This housing closes the front of a gerotor pump-motor and carries the shaft in a 19.05 × 19.05 mm needle bearing. Measured from the shaft axis and the face on which the rotors run, a ring with a 58 mm bore sits behind it, centred 2.8 mm above the axis; four 5/16-18 bolts on a 55 mm square and dowels of 5 and 4 mm, 37 mm above and below, share that centre. A flange meets it 30 mm forward with a 28 × 3 mm spigot and four #10-24 screws on a 44.4 mm circle, and traps a 25.4 mm thrust bearing 5.2 mm thick. Oil at up to 172 bar reaches the rotors from their far side, left or right, through kidney-shaped ports in a cover that the dowels line up and that holds the shaft's second bearing. The ports lie between radii of 16.2 mm about the shaft axis and 24.7 mm about the ring's centre. Leakage in front must escape to whichever side is at low pressure, past 6.35 mm balls behind 5/16-24 plugs. Yearly need: 20,000, for outdoor use at 80 °C.

The walls are heavy and must hold oil, so I choose gravity die cast A356, heat treated, with the running face ground. The body is 17 mm deep and its lugs reach 18.5 mm, over two bolt diameters of thread. Pockets 6 mm deep from the front lighten it between ribs.

Pressure from one side only would push the rotors onto this face. Shallow recesses, shaped like the ports opposite and 2 mm deep, let the same pressure act here.

A cross boss 10.8 mm above the axis holds both checks. A 3 mm hole from each recess enters outside its ball, so high pressure shuts it. Two more, 6 mm either side of the axis, bring leakage from the thrust pocket to the inner side and lift the other ball.

The thrust pocket leaves its bearing 0.3 mm of play. The bearing seat and dowel holes are cut in one holding, within 0.02 mm, because the second bearing sits in another casting.

The part in FreeCAD (millimetres):

```python
"""Front housing. z = 0 is the face that the rotors run on."""

import FreeCAD as App
import Part
from FreeCAD import Vector
from math import acos, atan2, cos, degrees, hypot, pi, radians, sin, tan

STOCK = 1
DRAFT = 1.5
CORE_DRAFT = 3.5
SUNK_DRAFT = 10
BLEND = 1
POINT, SEAT_CONE = tan(radians(20)), tan(radians(31))  # slopes of 140 and 118 degree drill points
ECC = 2.8
NOTCH_H = 1
KIDNEY_IN, KIDNEY_OUT, KIDNEY_END_R, LAND_W, LAND_ANGLE = 16.2, 24.7, 2.2, 25.6, 82
BODY_R = 38.1
LUG_R = 8.3
NECK_R = 5
BOLT_PITCH = 55
DOWEL_AT = 37
DOWEL_BOSS_R = 5.8
BOLT_D = 7.94
BOLTS = [(x * BOLT_PITCH / 2, ECC + y * BOLT_PITCH / 2) for x, y in ((1, 1), (-1, 1), (-1, -1), (1, -1))]
DOWELS = {5: (0, ECC + DOWEL_AT), 4: (0, ECC - DOWEL_AT)}  # unequal, so that the cover fits one way only
DOWEL_GRIP = 0.02
HOUSING_DOWEL = 7.5
GROOVE_OD = 66.2
GROOVE_W = 2.7
GROOVE_H = 1.5
HUB_R = 18.6
SCREW_CIRCLE = 44.4
SCREW_D = 4.83
SPIGOT_D = 28
SPIGOT_H = 3
HOUSING_LEN, BODY_LEN, LUG_LEN, BAND_LEN, BAND_STEP = 30, 17, 18.5, 4.8, 0.5
NOSE_BOSS_R, POCKET_R, POCKET_DEPTH, RIB_W, RIB_ANGLE = 5.4, 31.2, 6, 6, 42
PAD_LEN, PAD_SIZE, FLAT_SIZE, FLAT_ANGLE, EJECTOR_AT, EJECTOR_R = 11.3, (15, 7), (17, 4), 20, (14.5, 33), 4
CROSS_HALF, CROSS_R, CHECK_Y, CHECK_Z = 38.6, 9.3, 10.8, -16
SCREW_DRILL, SCREW_THREAD, SCREW_DRILLED, SHADOW_DEPTH = 3.8, 12, 14, 2
GLAND_D = 32.8
GLAND_H = 1.4
BEARING_OD, BEARING_W, BEARING_SUNK, BEARING_GRIP, SHOULDER_D = 19.05, 19.05, 1, 0.04, 18
THRUST_W = 2
WASHER_T = 1.6
THRUST_BORE = 26
END_PLAY = 0.15
PLUG_SEAT = 35.8
SPOT_D = 14
PLUG_D = 7.94
PLUG_DRILL = 6.9
PLUG_TAPPED = 12.5
PLUG_GLAND = 8.8
PLUG_GLAND_H = 2.2
SEAT_APEX = 11.5
CROSS_HOLE = 3
FEED_X = 19.5
DRAIN_X = 6
EDGE = 0.5
STACK_W = THRUST_W + 2 * WASHER_T
BEARING_SEAT = BEARING_SUNK + BEARING_W
THRUST_DEPTH = SPIGOT_H + STACK_W + 2 * END_PLAY
NOSE_BORES = ((GLAND_D, GLAND_H), (SPIGOT_D, SPIGOT_H + EDGE), (THRUST_BORE, THRUST_DEPTH))
SCREWS = [(x * SCREW_CIRCLE / 2, y * SCREW_CIRCLE / 2) for x, y in ((1, 0), (0, 1), (-1, 0), (0, -1))]
SIDES = (-1, 1)
ORIGIN, UP = Vector(0, 0, 0), Vector(0, 0, 1)


def turned(*profile):
    """A solid of revolution about Z from (diameter, z) corners."""
    points = [Vector(d / 2, 0, z) for d, z in profile]
    return Part.Face(Part.makePolygon(points + points[:1])).revolve(ORIGIN, UP, 360)


def sleeve(outer, inner, z0, z1):
    return turned((inner, z0), (outer, z0), (outer, z1), (inner, z1))


def drilled(d, depth, point=POINT):
    """The room of a hole that runs down from z = 0 and ends in the drill's point."""
    return turned((0, 0), (d, 0), (d, -depth), (0, -depth - point * d / 2))


def tapered(d, depth, draft):
    """A cast boss that runs down from z = 0."""
    return Part.makeCone(d / 2, d / 2 - depth * tan(radians(draft)), depth, ORIGIN, Vector(0, 0, -1))


def flipped(tool, x, y, z):
    """A tool or boss turned over about X, then moved to the given point."""
    return tool.rotated(ORIGIN, Vector(1, 0, 0), 180).translated(Vector(x, y, z))


def sideways(tool, side, x, y, z):
    """A tool on a cross boss, whose Z points outward along X."""
    turn = App.Rotation(Vector(0, 1, 0), Vector(0, 0, side), Vector(side, 0, 0))
    tool.Placement = App.Placement(Vector(side * x, y, z), turn)
    return tool


def disc(r, x=0, y=0):
    """A round face whose start point lies at +Y, clear of the finished outlines."""
    return Part.Face(Part.Wire(Part.makeCircle(r, Vector(x, y, 0), UP, 90, 450)))


def rectangle(w, h, x=0, y=0):
    return Part.makePlane(w, h, Vector(x - w / 2, y - h / 2, 0))


def trapezoid(w, h, angle):
    """A wire with its base of width w at the bottom."""
    top = w / 2 - h / tan(radians(angle))
    corners = [(-w / 2, -h / 2), (w / 2, -h / 2), (top, h / 2), (-top, h / 2), (-w / 2, -h / 2)]
    return Part.makePolygon([Vector(x, y, 0) for x, y in corners])


def grown(core, r):
    """Outlines at distance r around the faces of a core, which rounds their corners."""
    return [face.OuterWire.makeOffset2D(r).Wires[0] for face in core.Faces]


def polar(r, angle):
    return Vector(r * cos(angle), r * sin(angle), 0)


def lobed(centre, hub_r, lobes, lobe_r, neck_r):
    """An outline around a hub and its evenly spaced lobes, with rounded necks."""
    step = 2 * pi / len(lobes)
    a, b = hub_r + neck_r, lobe_r + neck_r
    edges = []
    for x, y in lobes:
        lobe = Vector(x, y, 0)
        arm = lobe - centre
        at, d = atan2(arm.y, arm.x), arm.Length
        turn = acos((a * a + d * d - b * b) / (2 * a * d))
        necks = []
        for angle in (at - turn, at + turn):
            neck = centre + polar(a, angle)
            foot = centre + polar(hub_r, angle)
            tip = neck + (lobe - neck) * (neck_r / b)
            middle = neck + ((foot + tip) * 0.5 - neck).normalize() * neck_r
            necks.append([foot, middle, tip])
        points = necks[0] + [lobe + polar(lobe_r, at)] + necks[1][::-1]
        points += [centre + polar(hub_r, at + step / 2), centre + polar(hub_r, at + step - turn)]
        edges += [Part.Arc(*points[i : i + 3]).toShape() for i in (0, 2, 4, 6)]
    return Part.Wire(edges)


# Each outline below is a list of wires, drawn in by the given inset

def body_outline(inset):
    return [lobed(Vector(0, ECC, 0), BODY_R - inset, BOLTS, LUG_R - inset, NECK_R + inset)]


def nose_outline(inset):
    return [lobed(ORIGIN, HUB_R - inset, SCREWS, NOSE_BOSS_R - inset, 2 * BLEND + inset)]


def kidneys(inset):
    """Inlet and outlet; the lands between them are one rotor pocket wide."""
    r = KIDNEY_END_R
    land = Part.Face(trapezoid(LAND_W + 2 * r / sin(radians(LAND_ANGLE)), 2 * BODY_R, LAND_ANGLE))
    land = land.rotated(ORIGIN, UP, 180).translated(Vector(0, ECC, 0))
    core = disc(KIDNEY_OUT - r, 0, ECC).cut([disc(KIDNEY_IN + r), land])
    return grown(core, r - inset)


def housing_pockets(inset):
    r = 1.5 * BLEND
    kept = [
        disc(HUB_R + BLEND + r),
        rectangle(RIB_W + 2 * r, 4 * BODY_R),
        rectangle(4 * BODY_R, 2 * (CROSS_R + 2.5 + r), 0, CHECK_Y - BLEND),
    ]
    kept += [disc(NOSE_BOSS_R + BLEND + r, x, y) for x, y in SCREWS]
    for side in SIDES:
        kept.append(disc(EJECTOR_R + r, side * EJECTOR_AT[0], EJECTOR_AT[1]))
        rib = rectangle(BODY_R, RIB_W + 2 * r, BODY_R / 2)
        kept.append(rib.rotated(ORIGIN, UP, -90 + side * (90 - RIB_ANGLE)))
    core = disc(POCKET_R - r, 0, ECC).cut(kept)
    return grown(core, r - inset)


def pads(inset):
    pad = trapezoid(*PAD_SIZE, 55).makeOffset2D(-1.5).makeOffset2D(1.5 - inset).Wires[0]
    pad = pad.translated(Vector(0, DOWEL_AT + 1.2, 0))
    return [pad.rotated(ORIGIN, UP, turn).translated(Vector(0, ECC, 0)) for turn in (0, 180)]


def flat(inset):
    w, h = FLAT_SIZE
    face = rectangle(w - 2 * inset, h - 2 * inset, 0, BODY_R - h / 2 + BAND_STEP)
    return [face.OuterWire.rotated(ORIGIN, UP, FLAT_ANGLE).translated(Vector(0, ECC, 0))]


def drafted(outline, z0, z1, angle=DRAFT, edge=0):
    """An outline at z0 drawn to z1 with draft, its far edge rounded."""
    blocks = []
    for near, far in zip(outline(0), outline(abs(z1 - z0) * tan(radians(angle)))):
        wires = [near.translated(Vector(0, 0, z0)), far.translated(Vector(0, 0, z1))]
        block = Part.makeLoft(wires, True, True)
        if edge:
            far_edges = [e for e in block.Edges if all(abs(v.Z - z1) < 0.001 for v in e.Vertexes)]
            block = block.makeFillet(edge, far_edges)
        blocks.append(block)
    return blocks[0] if len(blocks) == 1 else Part.makeCompound(blocks)


def cross_boss(half, r, height, edge=BLEND):
    """A bar along X that stands on z = 0 and is rounded about an axis at the given height."""

    def foot(inset):
        return [rectangle(2 * (half - inset), 2 * (r + height * tan(radians(DRAFT)) - inset)).OuterWire]

    top = height + r
    bar = drafted(foot, 0, top)
    ridges = [e for e in bar.Edges if e.BoundBox.ZMin > top - 0.01 and e.BoundBox.YLength < 0.01]
    bar = bar.makeFillet(r - 0.5, ridges)
    faces = sorted(bar.Faces, key=lambda face: face.CenterOfMass.x)
    rims = [e for face in (faces[0], faces[-1]) for e in face.Edges if e.BoundBox.ZMax > 0.01]
    return bar.makeFillet(edge, rims)


def oring_groove():
    return sleeve(GROOVE_OD, GROOVE_OD - 2 * GROOVE_W, -GROOVE_H, GROOVE_H).translated(Vector(0, ECC, 0))


def housing_casting():
    lug_face = 2 * (LUG_R - BLEND - (BODY_LEN + STOCK) * tan(radians(DRAFT))) - 0.2

    block = drafted(body_outline, STOCK, -BODY_LEN, edge=BLEND).fuse(
        drafted(nose_outline, -BODY_LEN, -HOUSING_LEN - STOCK)
    )
    boss = flipped(cross_boss(CROSS_HALF, CROSS_R, STOCK - CHECK_Z), 0, CHECK_Y, STOCK)

    def at_boss_foot(edge):
        """Whether an edge below z = 0 lies where the cross boss meets the block."""
        middle = edge.valueAt((edge.FirstParameter + edge.LastParameter) / 2)
        spot = Part.Vertex(middle)
        return middle.z < 0 and all(part.distToShape(spot)[0] < 0.005 for part in (boss, block))

    housing = block.fuse(boss).removeSplitter()
    housing = housing.makeFillet(BLEND, [edge for edge in housing.Edges if at_boss_foot(edge)])

    band_h = STOCK + BAND_LEN
    for x, y in DOWELS.values():
        housing = housing.fuse(tapered(2 * DOWEL_BOSS_R, band_h, DRAFT).translated(Vector(x, y, STOCK)))
    housing = housing.fuse(tapered(2 * (LUG_R + BAND_STEP), band_h, DRAFT).translated(Vector(*BOLTS[0], STOCK)))
    housing = housing.fuse(drafted(flat, STOCK, -BAND_LEN))
    housing = housing.fuse(drafted(pads, STOCK, -PAD_LEN))
    for x, y in BOLTS:
        lug = tapered(lug_face, LUG_LEN - BODY_LEN, SUNK_DRAFT)
        housing = housing.fuse(lug.translated(Vector(x, y, -BODY_LEN)))
    housing = housing.removeSplitter()
    housing = housing.cut(drafted(housing_pockets, -BODY_LEN, POCKET_DEPTH - BODY_LEN, CORE_DRAFT, 0.8))
    # Shallow copies of the kidneys balance the rotors
    return housing.cut(drafted(kidneys, STOCK, -SHADOW_DEPTH, SUNK_DRAFT, 1.5))


machined = Part.makeBox(4 * BODY_R, 4 * BODY_R, HOUSING_LEN, Vector(-2 * BODY_R, -2 * BODY_R, -HOUSING_LEN))
housing = housing_casting().common(machined)
housing = housing.cut(oring_groove())
housing = housing.cut(drilled(SHOULDER_D, HOUSING_LEN, 0))
housing = housing.cut(drilled(BEARING_OD - BEARING_GRIP, BEARING_SEAT, 0))
for x, y in BOLTS:
    housing = housing.cut(drilled(BOLT_D, HOUSING_LEN, 0).translated(Vector(x, y, 0)))
for d, (x, y) in DOWELS.items():
    housing = housing.cut(drilled(d - DOWEL_GRIP, HOUSING_DOWEL).translated(Vector(x, y, 0)))
for d, depth in NOSE_BORES:
    housing = housing.cut(flipped(drilled(d, depth, 0), 0, 0, -HOUSING_LEN))
for x, y in SCREWS:
    housing = housing.cut(flipped(drilled(SCREW_D, SCREW_THREAD, 0), x, y, -HOUSING_LEN))
    housing = housing.cut(flipped(drilled(SCREW_DRILL, SCREW_DRILLED), x, y, -HOUSING_LEN))
for side in SIDES:
    for tool in (
        Part.makeCylinder(SPOT_D / 2, CROSS_R),
        drilled(PLUG_GLAND, PLUG_GLAND_H, 0),
        drilled(PLUG_D, PLUG_TAPPED, 0),
        drilled(PLUG_DRILL, PLUG_SEAT - SEAT_APEX - SEAT_CONE * PLUG_DRILL / 2, SEAT_CONE),
        drilled(CROSS_HOLE, PLUG_SEAT - DRAIN_X),
    ):
        housing = housing.cut(sideways(tool, side, PLUG_SEAT, CHECK_Y, CHECK_Z))
    housing = housing.cut(drilled(CROSS_HOLE, -CHECK_Z).translated(Vector(side * FEED_X, CHECK_Y, 0)))
    # Leak oil passes under the thrust washer and beside the bearing to each check
    drain = drilled(CROSS_HOLE, HOUSING_LEN + CHECK_Z + BLEND)
    housing = housing.cut(flipped(drain, side * DRAIN_X, CHECK_Y, -HOUSING_LEN))
    reach, r = hypot(DRAIN_X, CHECK_Y), CROSS_HOLE / 2
    a, b, c, d = Vector(0, -r, 0), Vector(reach, -r, 0), Vector(reach, r, 0), Vector(0, r, 0)
    slot = Part.Wire(
        [
            Part.LineSegment(a, b).toShape(),
            Part.Arc(b, Vector(reach + r, 0, 0), c).toShape(),
            Part.LineSegment(c, d).toShape(),
            Part.LineSegment(d, a).toShape(),
        ]
    )
    notch = Part.Face(slot).extrude(Vector(0, 0, NOTCH_H))
    notch = notch.rotated(ORIGIN, UP, degrees(atan2(CHECK_Y, side * DRAIN_X)))
    housing = housing.cut(notch.translated(Vector(0, 0, THRUST_DEPTH - HOUSING_LEN)))

result = housing.removeSplitter()
Part.show(result)
```
